- One of three legs of a folding stove; each carries the pot and stands on the ground. Datum: burner axis, bowl underside z = 0.
- Sits loosely on a 16 mm tube and stays in its place, as the fuel tube runs through it; the other two legs turn. Free heights there: 0 to -3.8 and -21.5 to -25.6; the other legs' eyes lie below each.
- Bowl: wall radius 38.25 mm, rim at 15.5. Two ribs, 1.2 mm proud at ±5°, hold the leg.
- Pots from 120 to 230 mm across, resting above z = 23; support out to a radius of at least 75 mm.
- Cup above ground: underside at -45.
- A 3.2 mm fuel tube runs out through the leg, at -43 (radius 49) to -47 (radius 76). Its 10.8 mm elbow must pass through the foot when the finished line is taken out.
- Load 12 N, at times 18 N. Wet use.
- Folded: within 110 mm of the axis, 105 mm high.
- 50,000 a year.

One 3.2 mm stainless 304 wire, drawn half hard, makes the whole leg but for a short strut: eye, spoke, upright, pot arm, brace, shins, foot, spoke and eye. It is bent by machine, then welded where it lies beside itself at waist and knee.

- The eyes are 16.3 mm inside and wrap 265°, at -1.8 and -23.6. The spokes fall from them to the waist and the knee.
- The upright stands at radius 40, where the ribs hold it.
- The pot arm rises 5° outward, to centre small pots, and reaches 86 mm.
- The foot leaves about 12 mm clear between its wires, so the elbow passes through. It stands at radius 87.5, 20 mm below the cup.

A single wire above the knee weld sees 12 x 50.5 / 3.22 = 188 MPa, against about 205 MPa once annealed. At 18 N it reaches 282 MPa and takes a set. That is the price of a wire thin enough for its eyes to lie loose in 3.8 mm of height.

So a strut stands beside it: 20 mm of the same wire, upright beside the brace, welded to the upper spoke at the waist and to the lower one at the knee. Two wires share the bending, and 18 N gives 18 x 50.5 / 6.43 = 141 MPa.

The model, in FreeCAD:

```python
"""Falling leg. The wire lies side by side with itself at waist and knee, and is welded there. A strut joins its spokes."""

from math import cos, radians, sin, tan
import FreeCAD as App
import Part
from FreeCAD import Vector

WIRE, BEND_R = 3.2, 6
EYE_R, EYE_START, EYE_WRAP, EYE_TAIL, EYE_LEAD = 9.75, -70, 265, 4, 10
UPPER_EYE_Z, LOWER_EYE_Z, EYE_PITCH = -1.8, -23.6, 3.6
UPRIGHT_X, WAIST_Z, WAIST_STEP, WAIST_R = 40, -5.1, 0.6, 5  # stepped with the spoke's slope, so that the bend lies on its weld
ARM_Z, ARM_APEX, ARM_TIP_R = 24.5, (116, 0, 31.5), 6.5
BRACE_BEND, KNEE, SPOKE_KNEE = (36, 3.15, -4.5), (37, 1.5, -27.5), (38, -1.35, -28.5)
FOOT_X, FOOT_Z, FOOT_W, FOOT_R = 87.5, -63.5, 17.5, 6.5  # the elbow passes through the foot
STRUT_TOP, STRUT_FOOT = (35.5, -1, -5.2), (35.5, -1.8, -27.2)  # cut 20 long; drawn a little into the spokes, for its welds


def polar(radius, angle, z=0):
    return Vector(radius * cos(radians(angle)), radius * sin(radians(angle)), z)


def bent(start, corners, end):
    """A line from start to end, bent at each (point, radius)."""
    points = [Vector(point) for point in (start, *(point for point, _ in corners), end)]
    edges, last = [], points[0]
    for before, corner, after, (_, radius) in zip(points, points[1:], points[2:], corners):
        back, ahead = (before - corner).normalize(), (after - corner).normalize()
        half = back.getAngle(ahead) / 2
        setback = radius / tan(half)
        bend_start, bend_end = corner + back * setback, corner + ahead * setback
        middle = corner + (back + ahead).normalize() * (radius / sin(half) - radius)
        edges.append(Part.LineSegment(last, bend_start).toShape())
        edges.append(Part.Arc(bend_start, middle, bend_end).toShape())
        last = bend_end
    return edges + [Part.LineSegment(last, points[-1]).toShape()]


def leg_path(level):
    """One wire: eye, spoke, upright, pot arm, brace, shin, foot, spoke and eye. The eyes are stacked: level 0 falls, 1 is level, 2 rises."""
    upper, lower = (
        [polar(EYE_R, EYE_START - EYE_WRAP * part, z - level * EYE_PITCH) for part in (0, 0.5, 1)]
        for z in (UPPER_EYE_Z, LOWER_EYE_Z)
    )
    lead = polar(EYE_LEAD, EYE_START + 90)
    tail = polar(EYE_TAIL, EYE_START - EYE_WRAP - 90)
    spokes = bent(
        upper[0],
        [(upper[0] + lead, BEND_R), ((UPRIGHT_X, 0, WAIST_Z + level * WAIST_STEP), WAIST_R),
         ((UPRIGHT_X, 0, ARM_Z), BEND_R), (ARM_APEX, ARM_TIP_R), (BRACE_BEND, BEND_R), (KNEE, BEND_R),
         ((FOOT_X, FOOT_W / 2, FOOT_Z), FOOT_R), ((FOOT_X, -FOOT_W / 2, FOOT_Z), FOOT_R),
         (SPOKE_KNEE, BEND_R), (lower[0] + lead, BEND_R)],
        lower[0],
    )
    return Part.Wire([
        Part.LineSegment(upper[2] + tail, upper[2]).toShape(),
        Part.Arc(upper[2], upper[1], upper[0]).toShape(),
        *spokes,
        Part.Arc(lower[0], lower[1], lower[2]).toShape(),
        Part.LineSegment(lower[2], lower[2] + tail).toShape(),
    ])


level = 0
path = leg_path(level)
d = WIRE

# The strut shares the brace's bending between waist and knee
top, foot = Vector(STRUT_TOP), Vector(STRUT_FOOT)
strut = Part.makeCylinder(d / 2, (foot - top).Length, top, foot - top)

first = path.Edges[0]
start, direction = first.valueAt(first.FirstParameter), first.tangentAt(first.FirstParameter)
profile = Part.Wire([Part.Circle(start, direction, d / 2).toShape()])

result = path.makePipeShell([profile], True, False).fuse(strut).removeSplitter()
Part.show(result)
```
